This wheel drives the TPU track of a pool robot: 2.2 N m in running, 3.5 N m at stall. Measure outward from its inner face. An idler gear, 22 teeth of module 2 and 10 mm wide, meshes at 0 to 10 mm, on an axis 46 mm away. The track's inner face runs at 27.5 mm radius from 1 mm outward. It has teeth 4 mm high and 6 mm wide at the root, about every 22.8 mm, in two rows at 12 to 22 mm and 25 to 36 mm. The wheel turns on a fixed bush, 27 mm across at the inner end and narrowing outward by 0.6 degrees a side. The bush's flange, 35 mm across, stops the wheel inward and stands 0.3 mm inside its inner face. A side cover stands 38.3 mm out, with a thrust face of 36 mm diameter at 36.3 mm. Sand and water pass through it all, and the track must not walk off sideways. We make 60,000 a year.

A 46 mm centre distance at module 2 gives 46 teeth in all, so the wheel gets 24. Their tips are at 26 mm radius, 1.5 mm inside the track, so gear and drum share one moulding. Acetal suits both the teeth and the bore.

Eight pockets fit the track: 2π x 29 / 8 = 22.8 mm at the middle of a 3 mm band. Each pocket lies between two ribs on a drum of about 23 mm radius, 0.3 mm deeper than the tooth. At stall the track pulls 3.5 / 0.029 = 121 N, and even one tooth's flank, 21 x 4 mm, sees only 1.4 MPa.

For guidance a small tab stands in each pocket between the two rows of teeth, with 0.4 mm on each side. The gear would hide those tabs from the mould. But 24 teeth are three to a pocket, so every tab can stand over a gap of the gear, and tapered blades rise through the gaps to form it. That saves slides.

The hub is 36 mm long with 0.3 mm of play in its bore and at each end, and a web and four ribs tie it to the drum.

The model, in CadQuery:

```python
"""Rear wheel."""

import math
import cadquery as cq

WALL = 2.5
DRAFT = 0.6
SLOPE = math.tan(math.radians(DRAFT))
COVE = WALL / 2
WIDTH = 400
TRACK_W = 41
TRACK_X = WIDTH / 2 - TRACK_W
REAR_R = 27.5
REAR_POCKETS = 8
LUG_H = 4
LUG_ROWS = ((11, 21), (24, 35))
GEAR_X, BACKLASH = 158, 0.3  # the gears lie inside the track's loop
DRIVE_MODULE = 2
DRIVE_W = 11
REAR_TEETH = 24
BUSH_D = 27
PLAY = 0.3
WHEEL_W = 37
HUB_W = 36


def cos(degrees):
    return math.cos(math.radians(degrees))


def sin(degrees):
    return math.sin(math.radians(degrees))


def ring(*profile):
    """A solid of revolution about z from (radius, height) corners."""
    return cq.Workplane("XZ").polyline(profile).close().revolve(360, (0, 0, 0), (0, 1, 0))


def gear(teeth, z, module, less=0):
    """The outline of an involute spur gear of 20 degrees, with a tooth on +x; less is taken off all round, for draft."""
    pitch = module * teeth / 2
    base, root, tip = pitch * cos(20), root_radius(teeth, module) - less, pitch + module - less

    def involute(r):
        a = math.acos(min(base / r, 1))
        return math.degrees(math.tan(a) - a)

    def half(r):
        return 90 / teeth - math.degrees(BACKLASH / 4 / pitch + less / base) + involute(pitch) - involute(r)

    def at(r, a):
        return (r * cos(a), r * sin(a))

    outline = cq.Workplane("XY", origin=(0, 0, z)).moveTo(*at(base, -half(base)))
    for k in range(teeth):
        a, b = 360 * k / teeth, 360 * (k + 1) / teeth
        outline = (
            outline.threePointArc(at(pitch, a - half(pitch)), at(tip, a - half(tip)))
            .lineTo(*at(tip, a + half(tip)))
            .threePointArc(at(pitch, a + half(pitch)), at(base, a + half(base)))
            .threePointArc(at(root, (a + b) / 2), at(base, b - half(base)))
        )
    return outline.close().val()


def drafted_gear(teeth, z0, z1, module=DRIVE_MODULE):
    """A gear whose teeth are drafted from z0 to z1."""
    wires = [gear(teeth, z, module, SLOPE * abs(z - z0)) for z in (z1, z0)]
    return cq.Workplane(obj=cq.Solid.makeLoft(wires, True))


def root_radius(teeth, module):
    return module * (teeth / 2 - 1.25)


GUIDE_Z = (LUG_ROWS[0][1] + TRACK_X - GEAR_X + 0.4, LUG_ROWS[1][0] + TRACK_X - GEAR_X - 0.4)  # the tabs between the rows of teeth
LUG_ROOM, GUIDE_TAB_W, REAR_PHASE = LUG_H + 0.3, 2.2, 180 / REAR_TEETH
WHEEL_RIB_OFF = 4.7  # from the middle of a tooth of the track to the rib on each side of it

web = DRIVE_W + WALL
rim = root_radius(REAR_TEETH, DRIVE_MODULE) - 2
bore = BUSH_D / 2 + PLAY / 2
drum = REAR_R - LUG_ROOM

# the teeth of the gear on the inner end
teeth = (
    drafted_gear(REAR_TEETH, DRIVE_W, 0)
    .rotate((0, 0, 0), (0, 0, 1), REAR_PHASE)
    .cut(ring((0, -1), (rim + 0.15, -1), (rim, DRIVE_W), (0, DRIVE_W)))
)

# hub, web and drum
body = ring(
    (0, 0),
    (bore + 2.27, 0),
    (bore + 2.4, DRIVE_W),
    (drum, DRIVE_W),
    (drum - SLOPE * (WHEEL_W - DRIVE_W), WHEEL_W),
    (drum - 2.4, WHEEL_W),
    (drum - 2.7, web),
    (bore + 2.4, web),
    (bore + 2.1, HUB_W),
    (0, HUB_W),
).union(teeth)

# ribs from the hub to the drum, with their sizes at the tip
x0, x1, rib_h = bore + 1, drum - 1.5, HUB_W - 2 - (web - 1)
grow = rib_h * SLOPE
ribs = (
    cq.Workplane("XY", origin=(0, 0, web - 1))
    .polarArray((x0 + x1) / 2, 0, 360, REAR_POCKETS // 2)
    .rect(x1 - x0 + 2 * grow, 1.6 + 2 * grow)
    .extrude(rib_h, taper=DRAFT)
)
body = body.union(ribs)

# the inside corners between hub, web, ribs and drum
body = (
    body.edges()
    .filter(
        lambda e: DRIVE_W - 0.1 < e.Center().z < HUB_W - 2.1
        and math.hypot(e.Center().x, e.Center().y) < drum - 2.2
    )
    .fillet(COVE)
)

# a bar on each side of each pocket
x0, x1 = drum - 1.2, REAR_R - 0.05
for side in (-1, 1):
    start = side * math.degrees(WHEEL_RIB_OFF / (REAR_R - LUG_H / 2))
    bars = (
        cq.Workplane("XY", origin=(0, 0, DRIVE_W))
        .polarArray((x0 + x1) / 2, start, 360, REAR_POCKETS)
        .rect(x1 - x0, 2.6)
        .extrude(WHEEL_W - 1 - DRIVE_W, taper=DRAFT)
    )
    body = body.union(bars)

# the bore that runs on a wheel bush, with its lead-in
body = body.cut(
    ring((0, -1), (bore + SLOPE, -1), (bore - SLOPE * (HUB_W + 1), HUB_W + 1), (0, HUB_W + 1))
).cut(ring((0, 0), (bore + 0.6, 0), (bore - 0.05, 0.6), (0, 0.6)))

# in each pocket a tab guides the track; it stands over a gap of the gear, through which the mould forms it
tab = (
    cq.Workplane("XZ")
    .polyline(
        [
            (drum - 1, DRIVE_W),
            (drum, DRIVE_W),
            (drum + 0.12, GUIDE_Z[0]),
            (REAR_R - 0.1, GUIDE_Z[0]),
            (REAR_R - 0.1, GUIDE_Z[1]),
            (drum - 1, GUIDE_Z[1]),
        ]
    )
    .close()
    .extrude(GUIDE_TAB_W / 2, both=True)
)
for k in range(REAR_POCKETS):
    body = body.union(tab.rotate((0, 0, 0), (0, 0, 1), 360 * k / REAR_POCKETS))

result = body
```
